This is the top of a welded hydraulic oil tank on a slope mower. Datum: machine centreline, z from the ground.

The tank's floor is at z = 545. Its side walls stand at x = ±236 and end at z = 836.5. The two end plates are 209 mm apart inside, and their upper edges will follow your shape. With your top on, the tank should enclose about 30 litres.

The filler sits on the centreline, midway between the ends. It is a welded port of 52 mm diameter, 30 mm tall, with an M36 thread. Its cap is 68 mm across and adds another 28 mm; it holds the breather and a 100 mm dipstick. Branches sweep over this area, so the cap must not be the highest point, yet a gloved hand has to turn it. The oil needs air space to expand. There is no pressure beyond the breather's. 80 a year.

A flat top high enough for 30 litres would leave the cap standing proud. So the sheet is folded into two ridges at z = 885 with a trough at z = 825 between them. The cap in the trough ends at 825 + 30 + 28 = 883, just below the ridges.

The trough is 140 mm wide at its floor and opens to 185 mm at the cap's lower edge. That leaves 58 mm on each side for fingers.

The ridges add about 3 litres. Oil poured in at the trough can't fill them, but their air is no room for expansion: once oil covers the filler hole, that air is shut off from the breather, and warming oil rises through the port and out at the cap. So the dipstick's full mark must lie at z = 780, 75 mm below the cap's lower edge. The tank then holds about 23 litres cold, which grow by 1 litre over 60 K, and the 43 mm up to the trough's underside leave 4 litres for that.

It is one laser-cut blank of 2 mm DC01 with six bends at 2 mm inside radius, which also stiffen it. The outer facets slope down to z = 838 and meet the side walls for welding. A 38 mm hole under the port clears its M36 thread.

The part in CadQuery (millimetres):

```python
"""Oil tank top."""

import math
import cadquery as cq

SKIN_T = 2
TANK_X = 236
TANK_YS = (-275, -62)


def both(half):
    """A whole outline from its right half."""
    return [*half, *[(-p[0], *p[1:]) for p in reversed(half) if p[0]]]


TANK_TOP = both([(70, 825), (115, 885), (190, 885), (TANK_X, 838)][::-1])
TANK_Y = sum(TANK_YS) / 2
PORT_THREAD = 36

# The underside of the sheet, from the slopes of its outer and inner flanks
(edge_x, edge_z), (outer_x, top_z), (inner_x, _), (floor_x, floor_z) = TANK_TOP[:4]
outer = math.atan2(top_z - edge_z, edge_x - outer_x)
inner = math.atan2(top_z - floor_z, inner_x - floor_x)
underside = both([
    (edge_x - SKIN_T * math.sin(outer), edge_z - SKIN_T * math.cos(outer)),
    (outer_x - SKIN_T * math.tan(outer / 2), top_z - SKIN_T),
    (inner_x + SKIN_T * math.tan(inner / 2), top_z - SKIN_T),
    (floor_x + SKIN_T * math.tan(inner / 2), floor_z - SKIN_T),
])

sheet = (
    cq.Workplane("XZ", origin=(0, TANK_YS[1] - SKIN_T, 0))
    .polyline(TANK_TOP + underside[::-1])
    .close()
    .extrude(TANK_YS[1] - TANK_YS[0] - 2 * SKIN_T)
)

# Bends: inside radius SKIN_T, outside radius twice that
sheet = (
    sheet.edges("|Y")
    .filter(lambda e: min(abs(e.Center().z - z) for z in (top_z - SKIN_T, floor_z)) < 0.01)
    .fillet(SKIN_T)
)
sheet = sheet.edges("|Y and (>Z or <Z)").fillet(2 * SKIN_T)

# Filler port
port = (
    cq.Workplane("XY", origin=(0, TANK_Y, floor_z - 4))
    .circle((PORT_THREAD + 2) / 2)
    .extrude(5)
)

result = sheet.cut(port)
```
